Close the open end of a planet carrier, so that its three pins are held at both ends and can't creep out.

The carrier's three posts end in one plane, inside a 66 mm circle. They have M5 threads on a 51 mm circle, midway between the pins. The 12 mm pins lie on a 45 mm circle and stand 4 mm above that plane. A shaft nose of 26 mm diameter turns through the middle at another speed. The shaft widens to 45 mm at 8 mm above the plane, where fixed parts begin too, and a fixed 72 mm bore surrounds the cover, so nothing may reach any of these.

At peak each pin presses sideways with 800 N at this end, all three in the same turning sense, which makes 54 N m about the axis. It runs in grease. Quantity: 300 a year.

A flat ring fits the space: 66 mm outside to match the posts, a 28 mm bore that clears the turning nose by 1 mm, and 6 mm thick, which leaves 2 mm to the shaft's turning shoulder and the fixed parts.

That gap has no room for screw heads, so the three M5 screws are countersunk. At about 7 kN each and a friction of 0.12, they hold 3 × 7,000 × 0.12 × 0.0255 = 64 N m against the 54.

The pin seats are blind, 4.2 mm deep, so the 1.8 mm floor keeps the pins in without circlips. They are bored 12.02 mm, so the cover slips over three pins that are already fixed. The pressure there is 800 / (12 × 4) = 17 MPa. That needs no hardening, so plain C45 does. It is turned from bar, then bored and drilled on the mill.

The part in OpenSCAD (millimetres):

```openscad
// Carrier cover.

$fn = 96;

CLEARANCE = 5.5; // M5
COUNTERSINK = 11.2; // M5, ISO 10642
EDGE = 0.5; // edge break and lead-in
MOUTH = 0.3; // chamfer at a hole's mouth
PIN_PLAY = 0.02; // where a pin slips in
GEAR_M = 1;
SUN_TEETH = 18;
PLANET_TEETH = 27;
PLANETS = 3;
ORBIT = GEAR_M * (SUN_TEETH + PLANET_TEETH) / 2;
PIN_D = 12;
CARRIER_D = 66;
POST_PCD = 51;
COVER_T = 6;
COVER_BORE = 28;
COVER_SEAT = 4.2; // the blind seats keep the pins in

eps = 0.01;

module circle_of(pcd, count, first = 0) {
    for (k = [0 : count - 1])
        rotate([0, 0, first + k * 360 / count])
            translate([pcd / 2, 0, 0])
                children();
}

module ring_section(bore, outside, height, edge = EDGE) {
    polygon([
        [bore / 2 + edge, 0],
        [outside / 2 - edge, 0],
        [outside / 2, edge],
        [outside / 2, height - edge],
        [outside / 2 - edge, height],
        [bore / 2 + edge, height],
        [bore / 2, height - edge],
        [bore / 2, edge]
    ]);
}

// Blind seat, open at z = 0, with a chamfered mouth
module pin_seat() {
    r = (PIN_D + PIN_PLAY) / 2;
    translate([0, 0, -eps]) {
        cylinder(h = COVER_SEAT + eps, r = r);
        cylinder(h = 2 * MOUTH + eps, r1 = r + MOUTH + eps, r2 = r - MOUTH);
    }
}

// Through hole with a 90 degree countersink in the top face
module post_screw() {
    translate([0, 0, -eps])
        cylinder(h = COVER_T + 2 * eps, d = CLEARANCE);
    translate([0, 0, COVER_T - COUNTERSINK / 2])
        cylinder(h = COUNTERSINK / 2 + eps, r1 = 0, r2 = COUNTERSINK / 2 + eps);
}

module cover() {
    difference() {
        rotate_extrude($fn = 192)
            ring_section(COVER_BORE, CARRIER_D, COVER_T);
        circle_of(2 * ORBIT, PLANETS)
            pin_seat();
        circle_of(POST_PCD, PLANETS, 180 / PLANETS)
            post_screw();
    }
}

cover();
```
